Two of these blades make a drone propeller that turns counter-clockwise seen from above. Each swings on a 6 mm post 20 mm from the shaft, so that it can fold for transport. The post stands between two plates 6.1 mm apart, with a nylon washer of 15 × 0.8 mm above and below the blade. At 5,000 rpm each blade should lift 25 N for no more than 0.65 N m. The next propeller's axis is 558 mm away, and the tips of two equal propellers must stay 20 mm apart. They fly outdoors, get broken and are replaced by the crew; aircraft production alone takes 1,800 a year.

A twisted aerofoil that crews break and replace has to be cheap and repeatable, so it is moulded in PA6-GF30. The parting follows the blade's edges and the gate is at the eye.

The tip lies 246.5 mm from the post, which makes a 533 mm propeller and leaves 25 mm to the next. Pitch falls from 21 degrees near the root to 6 at the tip. The chord is widest, 54 mm, at 54 mm from the post. The section has 6% camber, a round nose and a trailing edge of 0.8 mm, thick enough to fill.

The root is 20 × 4.5 mm and runs into the aerofoil without a neck. Lift bends it by 25 N × 155 mm / 67.5 mm³ = 57 MPa. A blade of about 30 g pulls outward with 950 N, another 11 MPa. That is high for this nylon, so blade life must be tested.

The part in CadQuery (millimetres):

```python
"""Blade CCW."""

import math
import cadquery as cq

PROP_D = 533
BLADE_PIVOT = 20
BLADE_POST = 6
BLADE_EYE = 20
BLADE_ROOT = 4.5
BLADE_SHANK = 9
BLADE_NOSE, BLADE_TAIL = 0.2, 0.8  # the parting's land on the round nose, and the thinnest trailing edge that fills
BLADE_CAMBER = 0.06  # of the chord
BLADE_L = PROP_D / 2 - BLADE_PIVOT
BLADE_ROWS = [  # from the pivot: distance, leading edge, trailing edge, height of the leading edge, pitch angle, thickness; at the root, the land and the camber too
    (BLADE_SHANK, BLADE_EYE / 2, -BLADE_EYE / 2, 0, 0, BLADE_ROOT, BLADE_ROOT, 0), (13, 10.2, -10.6, 0.2, 2, 4.5, 4.3, 0), (19, 11, -13.5, 0.9, 8, 4.5, 3.7, 0.01),
    (28, 12.5, -21.5, 2.1, 16.5, 4.5, 2.2, 0.025), (40, 15, -32, 2.7, 21, 4.3, 1.1, 0.04), (54, 17, -37, 2.8, 20.5, 4), (72, 17, -34.5, 2.6, 17, 3.8), (95, 16, -30, 2.3, 14, 3.5),
    (125, 14.5, -26.5, 2, 11, 3.2), (160, 12, -23, 1.8, 9, 2.8), (195, 9, -20, 1.6, 7.5, 2.4), (220, 6, -17, 1.4, 6.7, 2),
    (236, 2.5, -14, 1.1, 6.3, 1.7), (BLADE_L, -3, -11, 0.6, 6, 1.3)]


def blade_section(x, lead, trail, height, pitch, thickness, land=None, camber=BLADE_CAMBER):
    """An under-cambered aerofoil with a round nose, thickest a third of its chord behind it; toward the root it fills out to a flat bar."""
    chord, slope = lead - trail, math.tan(math.radians(pitch))
    nose, tail = (land, land) if land else (BLADE_NOSE, BLADE_TAIL * math.hypot(1, slope + 4 * camber))
    stations = (0, 0.1, 0.22, 0.38, 0.55, 0.72, 0.87, 1)  # close together at the nose

    def point(u, s):
        t = 0.03 * u + 0.97 * u * u
        edge = nose + (tail - nose) * t
        middle = height + chord * (4 * camber * t * (1 - t) - t * slope)
        return cq.Vector(x, lead - chord * t, middle + s * (edge + (thickness - edge) * 1.5 * math.sqrt(3) * u * (1 - u * u)) / 2)

    upper, under = (cq.Edge.makeSpline([point(u, s) for u in stations], parameters=list(stations)) for s in (1, -1))
    return cq.Wire.assembleEdges([
        upper,
        cq.Edge.makeLine(upper.endPoint(), under.endPoint()),
        under,
        cq.Edge.makeLine(under.startPoint(), upper.startPoint()),
    ])


def blade_body():
    return cq.Solid.makeLoft([blade_section(*row) for row in BLADE_ROWS])


def make_blade_ccw():
    # the shank is as wide as the eye, and runs into the aerofoil without a notch
    shank = (
        cq.Sketch()
        .circle(BLADE_EYE / 2)
        .push([(BLADE_SHANK / 2, 0)])
        .rect(BLADE_SHANK, BLADE_EYE)
        .reset()
        .circle(BLADE_POST / 2 + 0.1, mode="s")
        .clean()
    )
    return (
        cq.Workplane("XY")
        .workplane(offset=-BLADE_ROOT / 2)
        .placeSketch(shank)
        .extrude(BLADE_ROOT)
        .union(cq.Workplane(obj=blade_body()))
    )


result = make_blade_ccw()
```
